Where a servo's flat lead leaves its plastic case, something must keep dust out, hold the lead and stop it from bending sharply at the wall. The lead is three 1.4 mm wires side by side, 4.2 × 1.4 mm in all; the opening is 5.6 × 2.7 mm in a 1.4 mm wall, closed on its upper side by a second shell whose face stands 0.25 mm further out. It sees splashes, vibration and tugs on the lead, may stand out up to 7 mm from the wall, and is needed 100,000 times a year.

A soft part can seal by being slightly too big, so I mould it in TPE and let the case squeeze it. The neck is 5.9 × 3 mm in the 5.6 × 2.7 mm opening. The bore is a 4 × 1.2 mm slot, 0.2 mm under the lead each way, and grips it over the whole length.

Flanges of 7.4 × 3.8 mm stand on both sides of the wall, 1.4 mm thick outside and 0.9 mm inside, so a tug can't easily draw the grommet through. The neck between them is 1.75 mm long, which spans the wall and the 0.25 mm step with 0.1 mm to spare.

Outside, a boot tapers from 6.2 × 3.1 to 5.5 × 2.7 mm and ends 6.15 mm from the wall. Its wall thins to about 0.75 mm at the tip, so the lead's bend spreads along it. A flat pin in the mould forms the bore and draws out through the tip.

The part in CadQuery (millimetres):

```python
"""Grommet. Drawn along the lead, with the end wall's outside at x = 0."""

import cadquery as cq

CASE_L = 41
BASE_INSET = 0.25
BASE_WALL = 1.4
SMALL_EDGE_R = 0.25
GROMMET_BORE = (4, 1.2)  # under the ribbon's size, so that the whole length grips it
GROMMET_NECK, GROMMET_FLANGE, GROMMET_ROOT, GROMMET_TIP = (5.9, 3), (7.4, 3.8), (6.2, 3.1), (5.5, 2.7)  # wide, high
GROMMET_FLANGE_T, GROMMET_INNER_T, GROMMET_END, GROMMET_R = 1.4, 0.9, 26.4, 0.6
GROMMET_NECK_L = BASE_WALL + 0.1
END_WALL_X = CASE_L / 2 - BASE_INSET


def grommet_section(x, size):
    section = cq.Sketch().rect(*size).vertices().fillet(GROMMET_R).reset()
    return section.moved(cq.Location(cq.Vector(0, 0, x)))


inner_flange = (
    cq.Workplane("YZ")
    .placeSketch(grommet_section(-GROMMET_NECK_L - GROMMET_INNER_T, GROMMET_FLANGE))
    .extrude(GROMMET_INNER_T)
)
neck = (
    cq.Workplane("YZ")
    .placeSketch(grommet_section(-GROMMET_NECK_L, GROMMET_NECK))
    .extrude(GROMMET_NECK_L + BASE_INSET)
)
outer_flange = (
    cq.Workplane("YZ")
    .placeSketch(grommet_section(BASE_INSET, GROMMET_FLANGE))
    .extrude(GROMMET_FLANGE_T)
)
sleeve = (
    cq.Workplane("YZ")
    .placeSketch(
        grommet_section(BASE_INSET + GROMMET_FLANGE_T, GROMMET_ROOT),
        grommet_section(GROMMET_END - END_WALL_X, GROMMET_TIP),
    )
    .loft()
)
bore = cq.Workplane("YZ").slot2D(*GROMMET_BORE).extrude(GROMMET_END - END_WALL_X, both=True)

result = (
    inner_flange.union(neck)
    .union(outer_flange)
    .union(sleeve)
    .faces(">X")
    .edges()
    .fillet(SMALL_EDGE_R)
    .cut(bore)
)
```
